On the side of an outdoor car charger (−35 to +55 °C, IP54, IK10), this flap shuts the well through which site staff reset a breaker; 20,000 are needed a year. From the centre of the well's rim (61 × 77 mm outside), with x right, y up and z outward, a 3 mm hinge pin lies at y 50, z 0.9 between lugs 30.6 apart, the flap's inner face stands 1.9 off the rim on a foam seal, and bosses 7.6 across stand at (±27, ±49). At y −17 it carries an 8 mm key spindle, drafted to 8.2 across at its O-ring 8 × 2.5, which a 12 mm shoulder, 1.5 long, pushes in from outside, and a cam 14 wide and 2 thick, outer face at z −10.7, which turns from pointing down to pointing right and must stop at both ends against 1.5 N m.

The flap has to keep out rain and blows, and also be the housing of a lock. It is injection-moulded in flame-retardant polycarbonate, which stays tough in frost.

- **Shell:** 72 × 88 mm, with a 2.5 mm face and a 2 mm skirt that reaches 2.5 behind the rim, so water running down the wall does not meet the foam directly. The height leaves 1.2 to the bosses.
- **Hinge:** the knuckle is 30 wide between the lugs. Its bore is cored from both ends, 3.1 in the middle and wider outward.
- **O-ring seat:** 12.3 across, which squeezes the cord by nearly a fifth. A 20° lead-in opens it to 13.4, more than the ring's 13.2 on its spindle, so the shoulder pushes the ring in without pinching it.
- **Cam stops:** a round wall about the cam is open where the cam swings. Each end takes 1.5 N m / 9.4 mm = 160 N, and a diagonal rib ties both ends to the spindle's boss.

The part in FreeCAD (millimetres):

```python
"""Breaker door. Its z = 0 lies 5.5 behind the well's rim."""

from math import radians, sqrt, tan
import FreeCAD as App
import Part
from FreeCAD import Vector

DRAFT = 1
BORE_DRAFT = 0.6
RIB_T = 1.8
HINGE_PIN_D = 3
DOOR = (72, 88)
DOOR_COLLAR_Z = 5.5
DOOR_T = 2.5
DOOR_FOAM_GAP = 1.9
DOOR_AXIS = (50, 6.4)
DOOR_KNUCKLE_R = 3.5
DOOR_KNUCKLE_W = 30
DOOR_R = 8
DOOR_BACK = DOOR_COLLAR_Z + DOOR_FOAM_GAP
DOOR_FRONT = DOOR_BACK + DOOR_T
LATCH_Y = -17
LATCH_D = 8
LATCH_SEAT = (12.3, 3.2)
LEAD_IN_L, LEAD_IN_ANGLE, LEAD_IN_R = 1.5, 20, 0.3  # the seat's mouth, to ISO 3601-2: wider than the O-ring on its spindle
LATCH_SEAT_Z = DOOR_FRONT - LEAD_IN_L
CAM_W = 14
CAM_T = 2
CAM_Z = -5.2
CAM_STOP_D = 25
CAM_STOP_T = 1.6


def rounded(size, z, at=(0, 0), radius=0):
    x, y = size[0] / 2 - radius, size[1] / 2 - radius
    corners = [Vector(at[0] + i * x, at[1] + j * y, z) for i, j in ((1, 1), (-1, 1), (-1, -1), (1, -1))]
    if not radius:
        return Part.makePolygon(corners + corners[:1])
    arcs = [Part.makeCircle(radius, c, Vector(0, 0, 1), 90 * i, 90 * i + 90) for i, c in enumerate(corners)]
    edges = []
    for arc, following in zip(arcs, arcs[1:] + arcs[:1]):
        edges += [arc, Part.makeLine(arc.Vertexes[-1].Point, following.Vertexes[0].Point)]
    return Part.Wire(edges)


def grown(size, margin):
    return size[0] + 2 * margin, size[1] + 2 * margin


def post(d, z0, z1, at, draft):
    """A round boss or hole, d across at z0, narrowing toward z1."""
    radii = [d / 2, d / 2 - abs(z1 - z0) * tan(radians(draft))]
    if z1 < z0:
        radii.reverse()
    return Part.makeCone(radii[0], radii[1], abs(z1 - z0), Vector(at[0], at[1], min(z0, z1)))


def pad(size, z0, z1, at=(0, 0), radius=0, draft=0):
    """A rectangular pad, rib or pocket of that size at z0, narrowing toward z1."""
    inset = abs(z1 - z0) * tan(radians(draft))
    start = rounded(size, z0, at, radius)
    end = rounded(grown(size, -inset), z1, at, radius - inset if radius else 0)
    return Part.makeLoft([start, end], True, True)


def blend(shape, edges, radius):
    def middle(edge):
        return [round(v, 3) for v in edge.valueAt((edge.FirstParameter + edge.LastParameter) / 2)]
    return shape.makeFillet(radius, sorted(edges, key=middle))


def between_cheeks(section, width, z):
    """A section in y and z, drawn out along x between two drafted faces that stand width apart at z."""
    lean = 20 * tan(radians(DRAFT))
    wide, narrow = width / 2 + lean, width / 2 - lean
    cheeks = Part.Face(Part.makePolygon([
        Vector(wide, -100, z - 20),
        Vector(narrow, -100, z + 20),
        Vector(-narrow, -100, z + 20),
        Vector(-wide, -100, z - 20),
        Vector(wide, -100, z - 20),
    ])).extrude(Vector(0, 200, 0))
    body = section.translated(Vector(-width, 0, 0)).extrude(Vector(2 * width, 0, 0))
    return body.common(cheeks)


def knuckle(axis, radius, width, neck, neck_z):
    y, z = axis
    back = Vector(0, y - neck, neck_z)
    under = Vector(0, y - sqrt(radius ** 2 - (z - neck_z) ** 2), neck_z)
    top = Vector(0, y, z + radius)
    top_back = Vector(0, y - neck, z + radius)
    section = Part.Face(Part.Wire([
        Part.makeLine(back, under),
        Part.Arc(under, Vector(0, y + radius, z), top).toShape(),
        Part.makeLine(top, top_back),
        Part.makeLine(top_back, back),
    ]))
    return between_cheeks(section, width, neck_z)


edge, latch, rim, aside = DOOR_T + 0.5, (0, LATCH_Y), CAM_Z - CAM_T, (CAM_STOP_D - CAM_W) / 2

# a wall round the cam, whose two ends take 1.5 N m of the key
stop = post(CAM_STOP_D, rim, DOOR_BACK, latch, -BORE_DRAFT)
stop = stop.cut(post(CAM_STOP_D - 2 * CAM_STOP_T, rim, DOOR_BACK, latch, BORE_DRAFT))
for end, draft in ((rim, 0), (DOOR_BACK, BORE_DRAFT)):
    stop = stop.cut(pad((CAM_STOP_D, CAM_STOP_D), CAM_Z, end, (aside, LATCH_Y - aside), draft=draft))
stop = stop.removeSplitter()

part = pad(DOOR, edge, DOOR_FRONT, radius=DOOR_R, draft=2)
part = part.makeFillet(2, [e for e in part.Edges if e.CenterOfMass.z > DOOR_FRONT - 0.01])
part = part.fuse(knuckle(DOOR_AXIS, DOOR_KNUCKLE_R, DOOR_KNUCKLE_W, 10, DOOR_BACK - 1.5)).removeSplitter()
part = part.cut(pad(grown(DOOR, -2), edge, DOOR_BACK, radius=DOOR_R - 2, draft=2))
part = part.fuse(post(LATCH_SEAT[0] + 3.4, DOOR_BACK, LATCH_SEAT_Z - LATCH_SEAT[1] - 1.8, latch, 2))
part = part.fuse(post(LATCH_D + 5, DOOR_BACK, CAM_Z + 0.2, latch, 2))
part = part.fuse(stop).removeSplitter()
roots = [e for e in part.Edges
         if abs(e.BoundBox.ZMin - DOOR_BACK) < 0.01 and abs(e.BoundBox.ZMax - DOOR_BACK) < 0.01]
part = blend(part, roots, 0.5)

# a rib across the latch; it thins away from the door
reach, tip = CAM_STOP_D / 2 - 1, CAM_Z + 0.2
root_y = RIB_T / 2
tip_y = root_y - (DOOR_BACK - tip) * tan(radians(BORE_DRAFT))
gusset = Part.Face(Part.makePolygon([
    Vector(-reach, root_y, DOOR_BACK),
    Vector(-reach, tip_y, tip),
    Vector(-reach, -tip_y, tip),
    Vector(-reach, -root_y, DOOR_BACK),
    Vector(-reach, root_y, DOOR_BACK),
])).extrude(Vector(2 * reach, 0, 0))
turned = App.Placement(Vector(0, LATCH_Y, 0), App.Rotation(Vector(0, 0, 1), 45))
part = part.fuse(gusset.transformed(turned.toMatrix())).removeSplitter()

part = part.cut(post(LATCH_D + 0.2, CAM_Z, DOOR_FRONT, latch, -0.5))
part = part.cut(post(LATCH_SEAT[0], LATCH_SEAT_Z, LATCH_SEAT_Z - LATCH_SEAT[1], latch, BORE_DRAFT))  # seat of the O-ring, under the spindle's shoulder
part = part.cut(post(LATCH_SEAT[0], LATCH_SEAT_Z, DOOR_FRONT, latch, -LEAD_IN_ANGLE)).removeSplitter()
mouth = [e for e in part.Edges
         if isinstance(e.Curve, Part.Circle) and e.isClosed() and e.CenterOfMass.z > LATCH_SEAT_Z - 0.01]
part = blend(part, mouth, LEAD_IN_R)

# a drafted bore from each side, wider toward the ends of the knuckle
bore_r = (HINGE_PIN_D + 0.1) / 2
bore_end_r = bore_r + DOOR_KNUCKLE_W * tan(radians(BORE_DRAFT))
for s in (-1, 1):
    part = part.cut(Part.makeCone(bore_r, bore_end_r, DOOR_KNUCKLE_W, Vector(0, *DOOR_AXIS), Vector(s, 0, 0)))

result = part
Part.show(result)
```
